This block carries the driven end of a conveyor's drum and the gearmotor that turns it, and slides to tension the belt. It continues a side rail 45 mm thick and 90 mm high. Measured from the rail's end at mid-height, the drum's axis normally lies 155 mm out and must be able to move 5 mm in and 30 mm out. A 6 mm steel plate on the inner face offers fixed M6 threads at 62 and 113 mm, 22.5 mm above and below. A 6004 bearing (42 x 12 mm) sits flush with the inner face, and a 15 mm shaft runs on outward into the gearmotor. That is held by four M6 screws on a 46 mm square about the axis, and turns with up to 8 N·m. Its housing reaches 40 mm from the axis toward the rail. A jack bolt pushes on the block's inner end. Belt pull on the bearing is about 250 N. Thirty a year.

The piece needs an accurate bearing seat, a flat face for the gearmotor and a long slide, so I mill it from 6061, 45 mm thick and 90 mm high like the rail. It is 180 mm long, with the axis 135 mm from its inner end. That leaves a 20 mm gap to the rail for the jack bolt.

Four slots allow 35 mm of travel on the fixed screws. They are 6.6 mm wide, and 11 mm wide for the outer 26 mm, so the heads sink in and 19 mm of metal is clamped. The gearmotor's housing stands in the way of a straight key at the outer two screws: normally they lie 155 - 113 = 42 mm from the axis, only 2 mm clear of the housing, and a 5 mm key needs almost 3 mm. With the gearmotor on, they must be turned with a ball-ended key leaned toward the rail. Even with the block 5 mm in, it leans less than 20°, and such keys take about 25°. The bearing seat is 42.02 mm, a sliding fit for a ring that stands still, and 0.2 mm deeper than the ring. Behind it a 36 mm relief clears the inner ring, and a 22 mm hole lets the shaft through. The gearmotor's threads are 12 mm deep and stay clear of both seat and slots.

The model, in build123d:

```python
"""Gearbox block. Its origin is on the inner face at mid-height, at the block's own inner end, which normally lies 20 mm out from the rail's end. y points away from the rail, and x toward the gearmotor."""

from build123d import *

UP = (0, 0, 1)
LEFT = (-1, 0, 0)
RIGHT = (1, 0, 0)
BACK = (0, 1, 0)
CUT = Mode.SUBTRACT


def grid(a, b):
    """The four corners of an a x b rectangle about the origin."""
    return [(i * a / 2, j * b / 2) for i in (-1, 1) for j in (-1, 1)]


PITCH = {3: 0.5, 4: 0.7, 5: 0.8, 6: 1, 8: 1.25, 10: 1.5, 12: 1.75, 16: 2}
CLEAR = {3: 3.4, 4: 4.5, 5: 5.5, 6: 6.6, 8: 9, 10: 11, 12: 13.5}
SINK = {4: 7.8, 5: 9.5, 6: 11, 8: 14, 10: 17.5}
LEAD_IN = 0.5
P = 45
BEARING_SEAT, BEARING_FLOAT = 42.02, 0.2  # H7 for the standing outer ring of a 6004 bearing
GEARBOX_SCREWS = grid(46, 46)
TAKE_UP_GAP, TAKE_UP_IN, TAKE_UP_OUT, TAKE_UP_SINK = 20, 5, 30, 26  # the drum's blocks slide on their slots, set from outside the belt
TAKE_UP = TAKE_UP_IN + TAKE_UP_OUT
TAKE_UP_AXLE = 135
TAKE_UP_SCREWS = [(y, z) for y in (62, 113) for z in (-P / 2, P / 2)]
TAKE_UP_SLOTS = [(y - TAKE_UP_GAP - TAKE_UP_OUT + TAKE_UP / 2, z) for y, z in TAKE_UP_SCREWS]


def at(point, way=UP, across=None):
    """A place whose z axis points along way, and whose x axis points across."""
    return Plane(point, x_dir=across or (BACK if way[0] else RIGHT), z_dir=way).location


def drilled(points, way, d, depth):
    with Locations(*[at(p, way) for p in points]):
        Cylinder(d / 2, depth, align=(Align.CENTER, Align.CENTER, Align.MAX), mode=CUT)


def tapped(points, way, m, depth, pitch=None):
    """A blind thread, with the tap drill three pitches deeper."""
    pitch = pitch or PITCH[m]
    drilled(points, way, m, depth)
    drilled(points, way, round(m - pitch + 0.001, 1), depth + 3 * pitch)


def eased(points, way, d, size=LEAD_IN):
    """The lead-in at the mouth of a bore."""
    with Locations(*[at(p, way) for p in points]):
        Cone(d / 2, d / 2 + size, size, align=(Align.CENTER, Align.CENTER, Align.MAX), mode=CUT)


def nose_block(axle):
    with BuildSketch(Plane.YZ) as outline:
        Rectangle(axle + P, 2 * P, align=(Align.MIN, Align.CENTER))
        fillet(outline.vertices().group_by(Axis.X)[-1], 36)
    extrude(outline.sketch, P)
    drilled([(0, axle, 0)], LEFT, BEARING_SEAT, 12 + BEARING_FLOAT)  # 6004 bearing
    drilled([(0, axle, 0)], LEFT, 36, 15)
    eased([(0, axle, 0)], LEFT, BEARING_SEAT)


def take_up_block():
    nose_block(TAKE_UP_AXLE)
    for width, depth in ((CLEAR[6], P), (SINK[6], TAKE_UP_SINK)):
        with BuildSketch(Plane.YZ.offset(P)) as slots:
            with Locations(*TAKE_UP_SLOTS):
                SlotCenterToCenter(TAKE_UP, width)
        extrude(slots.sketch, -depth, mode=CUT)


with BuildPart() as part:
    take_up_block()
    drilled([(P, TAKE_UP_AXLE, 0)], RIGHT, 22, P)
    tapped([(P, TAKE_UP_AXLE + y, z) for y, z in GEARBOX_SCREWS], RIGHT, 6, 12)

result = part.part
```
